Three of these hold the legs of a floor tom, so 15,000 are needed a year. Each sits on a 403 mm cylinder with a 5.5 mm wall, over two 7 mm holes 48 mm apart along the drum. M4 x 12 screws come through these from inside, over 2.1 mm of washers. A 9 mm leg, knurled to 9.3 mm or replaced by a 9.53 mm spare, runs parallel to the wall with its axis 18 mm out. It must slide and turn freely, then lock by hand. An M8 eye bolt crosses the leg: its 12.5 mm square eye reaches 7.5 mm behind the leg's axis and 8 mm in front, and its tip 23 mm. Its wing nut is 10 mm high at the boss, spans 39 mm and rises 20 mm; at 1.5 N m it pulls 940 N. The leg brings 150 N along its axis and 12.5 N m of bending. Another fitting begins 44 mm to the side away from the nut.

A zinc die casting, chromed, gives the thin hollow shape at 15,000 a year. Its plate is 61 x 40 mm and the block stands 28 mm high.

The bores are 9.7 mm, to pass the knurl and the spare leg. On the nut's side they end in a broached 70 degree vee. With friction of 0.15 the leg holds 0.15 x (940 / sin 35° + 940) = 387 N. The end walls, about 50 mm apart, take the bending as 250 N each.

The nut's cheek stands 13 mm from the leg's axis, so the bolt fills the nut's thread. It leans 8 degrees away from the drum, which raises the wings' clearance from 0.3 to 4.3 mm. The cheek is 4 mm thick under the nut and the end walls about 5 mm; other walls are about 2.2 mm. A window in the back wall, 13 mm along the leg, keeps the square eye from turning.

Two posts, tapped M4, enter the drum's holes and are screwed from inside.

CAD program (FreeCAD, mm):

```python
"""Bracket."""

from math import cos, pi, radians, sin, tan
import FreeCAD as App
import Part
from FreeCAD import Vector

DRUM_R, DEPTH = 201.5, 404
DRAFT, CORE_ROUND = 2, 0.8
POST_D = 6.7
POST_L = 4.8
CORE_PIN = 3.1
SCREW_D = 4
SCREW_DRILL = 3.3
TAP_DEPTH = 10.2
DRILL_DEPTH = 11.4
BASE_L, BASE_W, BASE_END, BASE_SIDE, BASE_H = 61, 40, 23, 25, 4.5
BLOCK_L, BLOCK_H, BLOCK_BACK = 55.5, 28, 8
CHEEK_MID, CHEEK_END, CHEEK_FLAT, CHEEK_TILT = 13, 7, 15, 8
BRACKET_WALL, BRACKET_ROOM, BRACKET_POSTS = 2.2, 46, ((-24, 10.5), (24, 10.5))
SADDLE_Y, SADDLE_Z, PAD_L, PAD_T = 8, 9, 20, 4  # a rib each side of the eye takes the leg; the cheek is thicker between them
LEG_OFF, LEG_BORE = 18, 9.7  # from the drum's outside to the leg's axis; its bore in bracket and eye passes the plated knurl, and a 3/8 in leg
VEE_ANGLE, VEE_DEEP = 70, 5  # the bracket's bore ends in a vee on the nut's side, which wedges the leg against turning
EYE_SQUARE = 12.5
EYE_CORNER = 2
EYE_BACK = 7.5
EYE_PLAY = 0.5
BOLT_TIP = 23
BOLT_HOLE = 9
LEG_D = 9
CLAMP = App.Placement(Vector(0, 0, LEG_OFF), App.Rotation(Vector(0, 1, 0), 90 - CHEEK_TILT))  # in the bracket: z along the eye bolt, from the leg's axis


def drum(r=DRUM_R):
    """The drum as a fitting sees it, for the hollow of its back."""
    return Part.makeCylinder(r, DEPTH, Vector(0, -DEPTH / 2, -DRUM_R), Vector(0, 1, 0))


def polygon(points):
    return Part.makePolygon(points + points[:1])


def tapered(outline, z, height):
    """A prism on a convex outline at height z, whose sides lean in by the draft."""
    inset = height * tan(radians(DRAFT))
    low = [Vector(x, y, z) for x, y in outline]
    high = []
    for i, corner in enumerate(low):
        before = (corner - low[i - 1]).normalize()
        after = (low[(i + 1) % len(low)] - corner).normalize()
        shift = (after - before) * (inset / before.cross(after).Length)
        high.append(corner + shift + Vector(0, 0, height))
    return Part.makeLoft([polygon(low), polygon(high)], True, True)


def drafted(y0, y1, width, height):
    """A block from -y1 to -y0 along the leg, which narrows away from the drum."""
    x = width / 2
    return tapered([(-x, -y1), (x, -y1), (x, -y0), (-x, -y0)], -1, height + 1)


def posts(rows, height=0.2):
    """The posts, which run on up to the roof where they stand in the room."""
    slope = tan(radians(DRAFT))
    roof = BLOCK_H - BRACKET_WALL / 2
    wall = BRACKET_ROOM / 2 + 0.5
    studs = []
    for y, _ in rows:
        stud = Part.makeCone(
            POST_D / 2 - POST_L * slope, POST_D / 2 + roof * slope, POST_L + roof, Vector(0, y, -POST_L)
        )
        # within the end wall the post stops just above the drum
        start = wall if y > 0 else -wall - 2 * POST_D
        studs.append(stud.cut(Part.makeBox(2 * POST_D, 2 * POST_D, BLOCK_H, Vector(-POST_D, start, height))))
    return studs


def core_pins(rows):
    pins = []
    for y, top in rows:
        length = top + POST_L + 1
        pin = Part.makeCone(
            CORE_PIN / 2, CORE_PIN / 2 - length * tan(radians(DRAFT)), length, Vector(0, y, top - length)
        )
        pins.append(pin.makeFillet(0.5, [e for e in pin.Edges if e.CenterOfMass.z > top - 0.1]))
    return pins


def post_holes(rows):
    holes = core_pins(rows)  # tapped M4
    for y, _ in rows:
        profile = polygon([
            Vector(x, y, z - POST_L)
            for x, z in (
                (0, 0),
                (SCREW_D / 2, 0),
                (SCREW_D / 2, TAP_DEPTH),
                (SCREW_DRILL / 2, TAP_DEPTH),
                (SCREW_DRILL / 2, DRILL_DEPTH),
                (0, DRILL_DEPTH + 0.3 * SCREW_DRILL),
            )
        ])
        holes.append(Part.Face(profile).revolve(Vector(0, y, 0), Vector(0, 0, 1), 360))
    return holes


def base_outline(inset):
    """The eight-sided plate that lies on the drum."""
    x, end, y, side = BASE_W / 2 - inset, BASE_END / 2 - inset / 2, BASE_L / 2 - inset, BASE_SIDE / 2 - inset / 4
    return [(x, side), (end, y), (-end, y), (-x, side), (-x, -side), (-end, -y), (end, -y), (x, -side)]


def block_outline(z, inset):
    """The block's plan at height z: a flat back, and a crowned cheek that leans square to the eye bolt."""
    tilt, ease = radians(CHEEK_TILT), (z - LEG_OFF) * tan(radians(DRAFT))
    mid, end = [(d - inset) / cos(tilt) - (z - LEG_OFF) * tan(tilt) for d in (CHEEK_MID, CHEEK_END)]
    back, y = inset - BLOCK_BACK + ease, BLOCK_L / 2 - ease
    end += (mid - end) * ease / (BLOCK_L - CHEEK_FLAT) * 2
    return [(back, y), (back, -y), (end, -y), (mid, -CHEEK_FLAT / 2), (mid, CHEEK_FLAT / 2), (end, y)]


def base_plate(inset, height):
    return tapered(base_outline(inset), -2, height + 2)


def block(z0, z1, inset):
    wires = [polygon([Vector(x, y, z) for x, y in block_outline(z, inset)]) for z in (z0, z1)]
    return Part.makeLoft(wires, True, True)


def bracket_body():
    base = base_plate(0, BASE_H)
    base = base.makeFillet(1.2, [e for e in base.Edges if e.CenterOfMass.z > -1.9])
    body = block(1, BLOCK_H, 0)
    crown = [
        e for e in body.Edges
        if 2 < e.CenterOfMass.z < BLOCK_H - 1 and abs(e.CenterOfMass.y) < CHEEK_FLAT
    ]
    body = body.makeFillet(10, crown)
    rim = [
        e for e in body.Edges
        if e.CenterOfMass.z > BLOCK_H - 1 or e.CenterOfMass.z > 2 and abs(e.CenterOfMass.y) > BLOCK_L / 2 - 2
    ]
    body = body.makeFillet(2.2, rim).fuse(base)
    top = [f for f in body.Faces if abs(f.CenterOfMass.z - BASE_H) < 0.001][0]
    foot = [w for w in top.Wires if not w.isSame(top.OuterWire)][0]
    return body.makeFillet(0.5, foot.Edges)


def bracket_room():
    rib, rib_top = BRACKET_WALL / 2, BRACKET_WALL / 2 + (BLOCK_H - SADDLE_Z) * tan(radians(DRAFT / 2))
    roof = BLOCK_H - BRACKET_WALL
    room = block(-2, roof, BRACKET_WALL)
    room = (
        room.makeFillet(CORE_ROUND, [e for e in room.Edges if e.CenterOfMass.z > roof - 0.1])
        .fuse(base_plate(BRACKET_WALL, BASE_H - BRACKET_WALL))
        .common(drafted(-BRACKET_ROOM / 2, BRACKET_ROOM / 2, 2 * BASE_W, BLOCK_H))
    )
    for y in (SADDLE_Y, -SADDLE_Y):
        saddle = polygon([
            Vector(-BASE_W / 2, y - rib, SADDLE_Z),
            Vector(-BASE_W / 2, y + rib, SADDLE_Z),
            Vector(-BASE_W / 2, y + rib_top, BLOCK_H),
            Vector(-BASE_W / 2, y - rib_top, BLOCK_H),
        ])
        room = room.cut(Part.Face(saddle).extrude(Vector(BASE_W, 0, 0)))
    pad = Part.makeBox(PAD_L, 2 * SADDLE_Y, PAD_T, Vector(-PAD_L / 2, -SADDLE_Y, CHEEK_MID - PAD_T))
    pad.Placement = CLAMP
    return room.cut(pad)


def rounded_rect(x, z, width, height, r):
    """A rectangle with round corners, square to the x axis."""
    a, b = width / 2 - r, height / 2 - r
    arcs = []
    for i, (cy, cz) in enumerate(((a, b), (-a, b), (-a, -b), (a, -b))):
        arcs.append([
            Vector(x, cy + r * cos(t * pi / 4), z + cz + r * sin(t * pi / 4))
            for t in (2 * i, 2 * i + 1, 2 * i + 2)
        ])
    edges = []
    for i, arc in enumerate(arcs):
        edges.append(Part.Arc(*arc).toShape())
        edges.append(Part.LineSegment(arc[2], arcs[(i + 1) % 4][0]).toShape())
    return Part.Wire(edges)


def eye_window(length):
    # the square eye goes in through the back wall, which keeps it from turning
    width, height = EYE_SQUARE + EYE_PLAY, EYE_SQUARE + 2 * EYE_PLAY
    grow = length * tan(radians(DRAFT / 2))
    x = BRACKET_WALL + 1 - BLOCK_BACK
    z = CLAMP.multVec(Vector(0, 0, 1 - EYE_BACK)).z
    inner = rounded_rect(x, z, width, height, EYE_CORNER)
    outer = rounded_rect(x - length, z, width + 2 * grow, height + 2 * grow, EYE_CORNER + grow)
    return Part.makeLoft([outer, inner], True, True)


VEE_SIN, VEE_COS = sin(radians(VEE_ANGLE / 2)), cos(radians(VEE_ANGLE / 2))
BORE_BACK = (LEG_BORE - LEG_D) / 2 / VEE_SIN  # from the clamped leg's axis to that of the round bore
VEE = [Vector(side * (LEG_D / 2 - z * VEE_SIN) / VEE_COS, -BASE_L / 2, z) for side, z in
       ((1, LEG_BORE / 2 * VEE_SIN - BORE_BACK), (1, VEE_DEEP), (-1, VEE_DEEP), (-1, LEG_BORE / 2 * VEE_SIN - BORE_BACK))]

# the leg's bore and its vee
leg_outline = Part.Wire([
    Part.LineSegment(VEE[0], VEE[1]).toShape(),
    Part.LineSegment(VEE[1], VEE[2]).toShape(),
    Part.LineSegment(VEE[2], VEE[3]).toShape(),
    Part.Arc(VEE[3], Vector(0, -BASE_L / 2, -BORE_BACK - LEG_BORE / 2), VEE[0]).toShape(),
])
leg_bore = Part.Face(leg_outline).extrude(Vector(0, BASE_L, 0))
leg_bore.Placement = CLAMP
bolt_hole = Part.makeCylinder(BOLT_HOLE / 2, BOLT_TIP)
bolt_hole.Placement = CLAMP

bracket = (
    bracket_body()
    .cut(drum())
    .cut(bracket_room())
    .multiFuse(posts(BRACKET_POSTS))
    .cut(post_holes(BRACKET_POSTS))
    .cut(leg_bore)
    .cut(bolt_hole)
    .cut(eye_window(BASE_W))
)

result = bracket
Part.show(result)
```
